The drive pulley of a linear stage needs something at each end to keep a 25 mm wide toothed belt on its 27 mm face. That is your part, 1,600 a year.

The pulley is aluminium, 38.65 mm over its teeth. From each end face a hub of 31 mm diameter stands out by 2.1 mm; nothing may reach past the hub's end. The belt's back runs at 42 mm diameter. The pulley turns in a round chamber of 45 mm bore and is pushed in through it from one end. It turns at up to 1,000 rpm in both directions. The belt only leans lightly on the side, but must not climb over or fray its edge.

The diameter has a narrow window: above the belt's 42 mm, below the chamber's 45 mm. At 43 mm the flange stands 0.5 mm over the belt's back and clears the bore by 1 mm all round.

It is a plain ring of 6061-T6, faced, bevelled, bored and parted from tube, which wastes little metal at this bore. The 31.04 mm bore slips over the hub. At 1.5 mm thick it leaves the last 0.6 mm of the hub free to be rolled over it, so it is held without screws and nothing stands past the hub.

The inner face is flat up to the pulley's rim, then falls away by 0.7 mm to the edge. This bevel leads a wandering belt back on to the teeth and keeps a sharp corner away from its edge.

The model, in FreeCAD:

```python
"""Pulley flange."""

import math
import FreeCAD as App
import Part
from FreeCAD import Vector

PITCH = 5
PULLEY_TEETH = 25
PITCH_LINE = 0.57  # from the pulley's rim to the cords
LEAD = PITCH * PULLEY_TEETH
PITCH_R = LEAD / (2 * math.pi)
PULLEY_R = PITCH_R - PITCH_LINE
FLANGE_D, FLANGE_T, FLANGE_SEAT_D, FLANGE_BEVEL = 43, 1.5, 31, 0.7


def turned(profile):
    """Revolves the corners (radius, z) about the Z axis into a solid."""
    points = [Vector(radius, 0, z) for radius, z in profile]
    face = Part.Face(Part.makePolygon(points + points[:1]))
    return face.revolve(Vector(0, 0, 0), Vector(0, 0, 1), 360)


def flange_profile():
    """(radius, z); the bevel on the face at z = 0 leads the belt in."""
    bore = FLANGE_SEAT_D / 2 + 0.02
    return [(bore, 0), (PULLEY_R, 0), (FLANGE_D / 2, FLANGE_BEVEL), (FLANGE_D / 2, FLANGE_T), (bore, FLANGE_T)]


flange = turned(flange_profile())

result = flange
Part.show(result)
```
